The glazed door of a vacuum oven weighs 16 kg and hangs on two brackets, bolted to a housing front of only 1.21 mm sheet. A backing part behind the sheet must give the bolts their hold.

- Datum: the pivot line, at the door's mid-height.
- Bolts: four M6 from the front, at 11 to each side of the line, 221.5 below and 222.5 above the datum.
- Once the oven is built, nobody can reach behind the sheet to hold a nut.
- The door stands on the lower bracket, 64 ahead of the sheet: 157 N × 64 mm = 10 N·m on the lower pair of bolts.
- Room: from 248 below to 259 above the datum; 27 toward the chamber's opening and 20.3 toward the side. Lagging begins 15.8 behind the sheet.
- Opened forward, the door also pulls the upper bracket outward with 157 × 254 ÷ 500 = 80 N.
- 600 a year.

M6 has a pitch of 1 mm, so a thread cut in the 1.21 sheet would hold by a single turn. The post is therefore a 3.04 mm plate of S235 with four 8.7 holes for M6 clinch nuts. They are captive, as the bolts must be turned from the front alone.

One plate, 40 × 505, serves both hinges. All four holes are laser-cut in one go, so their distances don't depend on how two separate plates are placed for welding. The long plate also offers the thin front plenty of length for its welds.

It reaches 247 below the datum and 258 above it, so it sits 5.5 off centre. That uses nearly the full height of the room, which isn't centred either. At 40 wide it keeps 4.6 of steel outside each hole.

The plate stays flat, with corners rounded by 2, and is powder coated with the housing after welding.

The model, in OpenSCAD:

```openscad
// Hinge post.

$fn = 96;

T_PLATE = 3.04;
CLINCH_HOLE_6 = 8.7;
DOOR_HEIGHT = 500;
BACKING_WIDTH = 40;
HINGE_POST_LENGTH = 505;
HINGE_POST_RISE = 5.5;
BUSH_FLANGE = 1.5;
HINGE_BOLT_X = 11;
HINGE_BOLT_Z = 30;
// the door stands on the lower bracket and clears the upper one
HINGE_Z = DOOR_HEIGHT / 2 + BUSH_FLANGE;
END_FLOAT = 1;
eps = 0.01;

function corners(x, y) = [[-x, -y], [x, -y], [-x, y], [x, y]];

// x and y of the four bolts, from the pivot line at the door's mid-height; y runs up.
function hinge_bolts() = [
    for (p = corners(HINGE_BOLT_X, HINGE_Z - HINGE_BOLT_Z))
        [p[0], p[1] + (p[1] > 0 ? END_FLOAT : 0)]
];

module holes(diameter, start, end, at = [[0, 0]]) {
    for (p = at)
        translate([p[0], p[1], start - eps])
            cylinder(d = diameter, h = end - start + 2 * eps);
}

module slab(width, height, radius, thickness) {
    linear_extrude(thickness)
        offset(r = radius)
            square([width - 2 * radius, height - 2 * radius], center = true);
}

difference() {
    translate([0, HINGE_POST_RISE, 0])
        slab(BACKING_WIDTH, HINGE_POST_LENGTH, 2, T_PLATE);
    holes(CLINCH_HOLE_6, 0, T_PLATE, hinge_bolts());
}
```
